- Connects the dryer's earth wire to the motor's cast aluminium frame.
- Sits on a boss with an 8.2 mm flat top and an M4 tapped hole. All sizes run from that hole's centre.
- Clamped by an M4 screw with an 8 mm head over a 7.6 mm spring lock washer.
- The wire ends in a standard 1/4 inch push-on receptacle, for a 6.35 x 0.8 mm tab with a detent hole. It covers 8 mm of tab and must clear the screw head.
- Warm, damp, linty air; aluminium on one side, a tinned receptacle on the other.
- Must carry a fault current until the fuse opens.
- 1,500,000 a year.

The receptacle fixes the thickness and width, so one flat stamping in 0.8 mm brass does the whole job with no bends. C260 conducts well and is springy enough for repeated plugging. It gets 5 µm of tin, because bare brass on aluminium corrodes in damp air and the receptacle is tinned too.

The eye is 9.6 mm across with a 4.3 mm hole, so it covers the boss's top and leaves 2.65 mm of metal round the screw. The tab ends 14 mm from the hole's centre. That is 9.2 mm beyond the eye, enough for the 8 mm receptacle to go fully home clear of the screw head.

The 1.7 mm detent hole lies 4.5 mm from the tip, and the tip's corners are rounded by 1 mm to lead the receptacle on. The narrowest section, at the detent, is still 3.7 mm².

The model, in CadQuery:

```python
"""Earth tab."""

import cadquery as cq

SCREW_D = 4
EARTH_D = 8.6
EARTH_L = 14
TAB_T = 0.8
TAB_W = 6.35
DETENT_D = 1.7
DETENT_DROP = 4.5


tab = (
    cq.Workplane("XY")
    .box(EARTH_L, TAB_W, TAB_T, centered=(False, True, False))
    .edges("|Z and >X")
    .fillet(1)
)
ring = cq.Workplane("XY").circle(EARTH_D / 2 + 0.5).extrude(TAB_T)

result = (
    ring.union(tab)
    .faces(">Z")
    .workplane(origin=(0, 0, 0))
    .hole(SCREW_D + 0.3)
    .faces(">Z")
    .workplane(origin=(EARTH_L - DETENT_DROP, 0, 0))
    .hole(DETENT_D)
)
```
